Four M6 screws fix a liquid cabinet to the front of a robot's hollow sheet column. They pass right through the column from behind, and without support they would crush it. One piece is wanted round each screw: 1,200 a year.

Datum: the cabinet's back face; distances run into the column.
- The column's aluminium front sheet lies from 3 to 4.5 mm and has a 16.3 mm hole. The piece must stay fixed in it when the cabinet is off.
- The rear sheet's inside is at 76.5 mm, and the screw's head bears on its outside.
- A round pilot on the cabinet, 11 mm across, reaches in by 31 mm and carries the screw's thread.
- Clamping force: up to 5 kN.

The clamping force should run straight from the cabinet to the sheet under the screw's head, so I make a tube that fills the 76.5 mm between them. It is sawn from 16 × 4 aluminium 6061 tube, which fits the front sheet's hole and can be welded to it.

The 8 mm bore passes the M6 screw but not the 11 mm pilot. I drill that end out to 13 mm, 33 deep, which leaves 1 mm round the pilot and 2 mm beyond its tip. The pilot therefore never bottoms, and the tube's end face takes the load.

The drilled end is the weakest section, with a wall of 1.5 mm and 68 mm² of metal. 5,000 N gives 73 MPa there, which leaves a margin for metal softened by the weld. The drill's 118 degree point is left as the step between the bores.

The model, in CadQuery:

```python
"""Bolt tube."""

import math
import cadquery as cq

SHEET = 1.5
COLUMN_X1 = 119
CABINET_X1 = 41
TUBE_D, TUBE_WALL, TUBE_L = 16, 4, COLUMN_X1 - SHEET - CABINET_X1  # carries each cabinet screw through the column, and backs the sheet under its head
TUBE_SOCKET_D, TUBE_SOCKET_L, DRILL_POINT = 13, 33, 118  # for the cabinet's pilot

socket = (
    cq.Workplane("XZ")
    .polyline([
        (0, 0),
        (TUBE_SOCKET_D / 2, 0),
        (TUBE_SOCKET_D / 2, TUBE_SOCKET_L),
        (0, TUBE_SOCKET_L + TUBE_SOCKET_D / 2 / math.tan(math.radians(DRILL_POINT / 2))),
    ])
    .close()
    .revolve(360, (0, 0), (0, 1))
)

tube = (
    cq.Workplane("XY")
    .circle(TUBE_D / 2)
    .circle(TUBE_D / 2 - TUBE_WALL)
    .extrude(TUBE_L)
    .cut(socket)
)

result = tube
```
